The site's power cables enter a generator set's control cabinet through an opening 220 mm wide and 120 mm deep in its steel floor, and this part, under a slit rubber sheet, closes the opening round them after they have been bolted to their bars. Seen from the front and measured from the opening's middle, the four poles lie 71.5 and 26.5 mm to the right and 18.5 and 78.5 mm to the left, each with two single cores up to 21 mm across, one behind the other: 27 mm forward and 3 mm back for the three phases, 40 and 10 mm forward for the neutral, leftmost. The floor has M6 nuts 122 mm to each side, 45 mm forward and back, and a gland nut begins 138 mm to the left; each pole carries 556 A, a hand may press with 100 N, and 150 are needed a year.

The cores are already connected when this plate goes on, so it can't have closed holes. Each pole gets a slot that starts at its front core and runs out through the rear edge, and the plate slides over all eight cores from the front.

Steel between the poles would be magnetised by 556 A and grow hot. Aluminium isn't magnetic, so I cut the plate from 5052-H32.

The slots are 26 mm wide, which leaves 2.5 mm beside a 21 mm core. Between the phases that leaves teeth 19 mm wide. The plate measures 268 × 150 mm, so the teeth bear on the floor 15 mm behind the opening, and the gland nut stays clear by 4 mm. Pressed in the middle, a 5 mm thick tooth sees 100 × 120 / 4 / (19 × 5² / 6) = 38 MPa.

It is a flat laser-cut part. Tumbling takes off the burrs that could cut into a cable's sheath.

The part in CadQuery (millimetres):

```python
"""Cable comb. Aluminium, so that no steel passes between the poles."""

import cadquery as cq

CABINET_W = 555
CABINET_D = 250
BREAKER_AT = (276, 326)
BREAKER_BACK = 115
POLE_PITCH = 45
TERMINAL_PAD = 88
NEUTRAL_X = 105
BUSBAR = (30, 10)
INSULATOR_H = 40
GLAND_PLATE_T = 5
LUGS = {120: (20, 15.5, 30, 4.5, 62), 70: (16, 11.5, 24, 4, 50)}  # by mm2: barrel, its bore, palm width and thickness, hole to mouth
BOTH = (-1, 1)

LINE_BAR_Z, NEUTRAL_Z = TERMINAL_PAD - BUSBAR[1], BREAKER_BACK - INSULATOR_H - BUSBAR[1]  # their front faces
CABLE_WAY_AT, CABLE_WAY, CABLE_COMB = (25, 30), (220, 120), (268, 150)  # from the middle of the floor; y toward the front
COMB_SLOT = 26
COMB_SCREWS = (CABLE_WAY[0] + 24, CABLE_WAY[1] - 30)  # their pitch in x and y
LOAD_CORES = [  # two to each bar, under lugs that lie back to back on it; the front one comes first
    [(BREAKER_AT[0] + x - CABINET_W / 2, (CABINET_D - BUSBAR[1]) / 2 - face - side * (BUSBAR[1] + LUGS[120][0]) / 2) for side in BOTH]
    for x, face in [*((k * POLE_PITCH, LINE_BAR_Z) for k in (-1, 0, 1)), (NEUTRAL_X, NEUTRAL_Z)]
]


def slotted_to_rear(size, slot, t):
    """A plate over the cable way, with a slot from each pole's front core to its rear edge."""
    fronts = [front for front, _ in LOAD_CORES]
    return (
        cq.Workplane("XY")
        .center(*CABLE_WAY_AT)
        .rect(*size)
        .extrude(t)
        .edges("|Z")
        .fillet(5)
        .copyWorkplane(cq.Workplane("XY"))
        .pushPoints([(x, y - size[1] / 2) for x, y in fronts])
        .rect(slot, size[1])
        .cutThruAll()
        .copyWorkplane(cq.Workplane("XY"))
        .pushPoints(fronts)
        .circle(slot / 2)
        .cutThruAll()
    )


result = (
    slotted_to_rear(CABLE_COMB, COMB_SLOT, GLAND_PLATE_T)
    .copyWorkplane(cq.Workplane("XY", origin=(*CABLE_WAY_AT, 0)))
    .rarray(*COMB_SCREWS, 2, 2)
    .circle(6.6 / 2)
    .cutThruAll()
)
```
